- Rear lifting point of a servo motor of up to 40 kg. A second point at the front shares the load.
- Datum: an M8 thread, 15 mm deep, in the motor's flat rear face, 88 mm above the shaft axis.
- Below it, 9.5 mm down, is the straight top edge of a raised face that stands 2 mm out.
- The hook's centre should be about 15 mm outward of the thread and clear of the motor's top, which is 8 mm above the thread. The hook needs a 16 mm opening.
- Nothing may stand higher than 75 mm above the thread.
- Loads: 400 N straight up if one point takes all, or 200 N up together with 200 N forward from a slanting sling.
- Workshop air with coolant splash.
- 4,000 a year.

With one thread to hold it, the lug could swing under an off-centre pull. I give it a flat foot that sits 0.1 mm above the raised face's edge. A 400 N lift, 14.5 mm off the screw, then turns it only until the foot bears there, with about 770 N at its end.

The shape is flat, so it is laser-cut from 5 mm S355 plate, deburred and painted. The eye is 19 mm, 42 mm above the screw, with a 9 mm rim round it. The sides run tangent from the eye to the 25 mm foot.

A slanting sling is the worst case, as it bends the plate forward. Just above the screw's head the lug is about 29 mm wide. The hook bears on the top of the eye, so 200 N on a 45 mm lever gives 9 Nm on 120 mm³ there, or 75 MPa, far below the steel's 355.

The part in build123d (millimetres):

```python
"""Lifting lug."""

import math
from build123d import *

SIDE = 192
AXIS_Z = SIDE / 2
CLEAR = {3: 3.4, 4: 4.5, 5: 5.5, 6: 6.6, 8: 9, 10: 11}
COVER_SIDE = 157
LUG_Z = 184
LUG_T = 5
LUG_EYE = 19
LUG_R = 18.5
LUG_EYE_AT = (-14.5, 42)
LUG_FOOT_W = 25


def polar(r, angle):
    return r * math.cos(math.radians(angle)), r * math.sin(math.radians(angle))


def lug_outline():
    """The screw is at the origin; the flat foot sits 0.1 above the raised face's edge, which stops the lug from turning."""
    foot, corner = LUG_Z - AXIS_Z - COVER_SIDE / 2 - 0.1, 5
    centres = [(LUG_EYE_AT, LUG_R), ((corner - LUG_FOOT_W / 2, corner - foot), corner), ((LUG_FOOT_W / 2 - corner, corner - foot), corner)]
    with BuildSketch() as sketch:
        touch = []
        for (a, ra), (b, rb) in zip(centres, centres[1:] + centres[:1]):
            way = math.degrees(math.atan2(b[1] - a[1], b[0] - a[0]) - math.acos((ra - rb) / math.dist(a, b)))
            touch += [Vector(a) + polar(ra, way), Vector(b) + polar(rb, way)]
        with BuildLine():
            for k in range(0, 6, 2):
                side = Line(touch[k], touch[k + 1])
                TangentArc(touch[k + 1], touch[(k + 2) % 6], tangent=side % 1)
        make_face()
        Circle(CLEAR[8] / 2, mode=Mode.SUBTRACT)
        with Locations(LUG_EYE_AT):
            Circle(LUG_EYE / 2, mode=Mode.SUBTRACT)
    return sketch.sketch


with BuildPart() as lug:
    extrude(lug_outline(), LUG_T, dir=(0, 0, 1))

result = lug.part
```
